One straight contact is to serve three places in a motor, which makes 180,000 a year. All three mate with plugs for 1 mm round pins. As the earth contact it is pushed down through a 1.1 mm hole in a plastic deck, and its lower end is pressed into a 0.95 mm cross hole in a 2.5 mm steel rod, whose top lies 5.5 mm below the deck's top. It must stand at least 0.4 mm taller than the phase contacts, which rise 4.2 mm above that deck. In the other two places it is moulded into a 2.1 mm deck, carries 0.27 A at 24 V, and has a lead soldered to its lower end. Plugging must not shift it.

Since the earth position asks most of the pin, it sets the lengths. The tail is 7.7 mm: 5.5 mm to reach the rod and 2.2 mm inside it, ending 0.3 mm short of the far side. The contact end rises 4.7 mm, 0.5 mm above the phases.

Between them sits a collar 1.6 mm across and 0.5 mm thick. On the earth pin it stops on the deck and sets the height; in the moulded decks it is buried, and keeps the pin from being pushed or pulled through.

The pin is headed from 1 mm brass wire, which forms the collar without cutting and suits the volume. The tail is knurled for its press fit, 0.05 mm over the hole, and the whole is gilt. The upper end tapers to 0.5 mm over its last 0.5 mm to find the plug; the tail has a 0.25 mm chamfer.

The part in OpenSCAD (millimetres):

```openscad
// Power pin. Earth, whose knurled tail is pressed into the earth rod, and both contacts of the brake.

$fn = 96;

pin_d = 1; // all contacts
pin_nose = 0.25;
power_pin = [4.7, 1.6, 7.7]; // length above the collar's underside, collar, tail
collar_h = 0.5;

// Radius and z of a straight contact, from the tail to the nose; z = 0 is the collar's underside.
function pin_profile(size) =
    let (length = size[0], collar = size[1], tail = size[2], r = pin_d / 2)
    [
        [0, -tail],
        [r - pin_nose, -tail],
        [r, pin_nose - tail],
        [r, 0],
        [collar / 2, 0],
        [collar / 2, collar_h],
        [r, collar_h],
        [r, length - r],
        [r - pin_nose, length],
        [0, length],
    ];

rotate_extrude()
    polygon(pin_profile(power_pin));
```
